- Holds the spring plunger that locks the tilting head of a glass lift.
- Datum: the tilt pivot, x forward, z up.
- Plunger: M20 x 1.5, 10 mm of thread, hexagon 22 mm across flats, axis at (-28, -44). Its 12 mm pin enters an 8 mm cheek, whose face passes 1.4 mm from this part.
- Support: a welded steel block from x = -45 to -5 and z = -92 to -68, on the cheek's side.
- The lock may have to hold the full tilting moment of 330 N m, which is 6.3 kN at the pin.
- The pin must drop into holes drilled in the cheek from the same pivot.
- Built outdoors-proof, 150 a year.

The plunger has 10 mm of thread, so the plate is 10 mm thick and uses all of it. I laser-cut it from S355 and weld it to the block. The laser leaves the plunger's hole out: its 18.5 mm core is bored and the M20 x 1.5 thread tapped after welding, both located from the tilt bore, so weld distortion can't shift the pin from its holes. The model still has a plain 20 mm hole there, which must be taken out before the laser cuts from it.

The foot matches the block, 40 mm wide. Above it the plate carries on to z = -27, with 14 mm corners round the plunger. At least 7 mm of steel surrounds the thread, and the hexagon seats fully.

A square-edged foot can't be welded soundly: its bottom and sides lie flush with the block, which leaves no corner for a fillet, and the cheek sweeps close past the block's top. So the foot has a 5 mm bevel at 45 degrees on the block's side, along the bottom and up both sides to z = -68, milled after the laser and filled with weld. Even with a throat of only 3 mm, that weld carries the 6.3 kN at about 90 MPa.

The weakest section is just above the block, about 38 x 10 mm. The pin's force acts 24 mm higher and about 10 mm to one side of the plate's middle. Bending both ways adds up to some 110 MPa. The force also twists the section with about 55 N m, some 50 MPa of shear, and pulls on it with 9 MPa. Together that is at most some 150 MPa, against 355.

CAD program (OpenSCAD, mm):

```openscad
// Lock plate.
// Carries the tilt plunger. Drawn flat from the tilt pivot: y here is the brief's z,
// and z = 0 is the middle of the thickness. The block lies on the +z side.

$fn = 96;
eps = 1;

TILT_X = 502;
LIFT_ARM = 40;
LIFT_ARM_X = 476;
LIFT_ARM_BACK = LIFT_ARM_X - LIFT_ARM / 2;
TILT_LOCK_AT = [-28, -44];
PLUNGER_D = 20;
PLUNGER_THREAD = 10;
FORK_FOOT = -92;
PACKER = [40, 24];
WELD_BEVEL = 5;  // the foot lies flush with the block, so the weld needs a groove

PACKER_AT = [LIFT_ARM_BACK - TILT_X + 1 + PACKER[0] / 2, FORK_FOOT + PACKER[1] / 2];

function unit(v) = v / norm(v);

// Arc of radius r in the corner p, on the way from a to b, counterclockwise.
function corner(a, p, b, r) =
    let (
        to_a = unit(a - p),
        to_b = unit(b - p),
        angle = acos(to_a * to_b),
        centre = p + (to_a + to_b) * r / sin(angle),
        first = atan2(-to_a[1], -to_a[0]) - 90,
        steps = ceil($fn / 4)
    )
    [for (i = [0 : steps])
        let (t = first + (180 - angle) * i / steps)
        centre + r * [cos(t), sin(t)]];

// A convex face through corners [u, v, radius], counterclockwise.
module outline(points) {
    n = len(points);
    xy = [for (p = points) [p[0], p[1]]];
    polygon([for (i = [0 : n - 1])
        each corner(xy[(i + n - 1) % n], xy[i], xy[(i + 1) % n], points[i][2])]);
}

// At 45 degrees off the plate's edge on the block's side; the steel lies to the left of the way.
module weld_bevel(start, way, length) {
    top = PLUNGER_THREAD / 2;
    translate(start)
        rotate(atan2(way[1], way[0]))
            rotate([90, 0, 90])
                linear_extrude(length)
                    polygon([
                        [-eps, top - WELD_BEVEL - eps],
                        [WELD_BEVEL + eps, top + eps],
                        [-eps, top + eps]
                    ]);
}

module lock_plate() {
    u = TILT_LOCK_AT[0];
    v = TILT_LOCK_AT[1];
    back = PACKER_AT[0] - PACKER[0] / 2;
    front = PACKER_AT[0] + PACKER[0] / 2;

    difference() {
        linear_extrude(PLUNGER_THREAD, center = true)
            outline([
                [back, FORK_FOOT, 3],
                [front, FORK_FOOT, 3],
                [u + 17, v + 17, 14],
                [back, v + 17, 14]
            ]);
        translate(TILT_LOCK_AT)
            cylinder(d = PLUNGER_D, h = PLUNGER_THREAD + 2 * eps, center = true);
        weld_bevel([back - eps, FORK_FOOT], [1, 0], PACKER[0] + 2 * eps);
        // both sides only as high as the block
        weld_bevel([back, FORK_FOOT + PACKER[1]], [0, -1], PACKER[1] + eps);
        weld_bevel([front, FORK_FOOT], [u + 17 - front, v + 17 - FORK_FOOT], PACKER[1]);
    }
}

lock_plate();
```
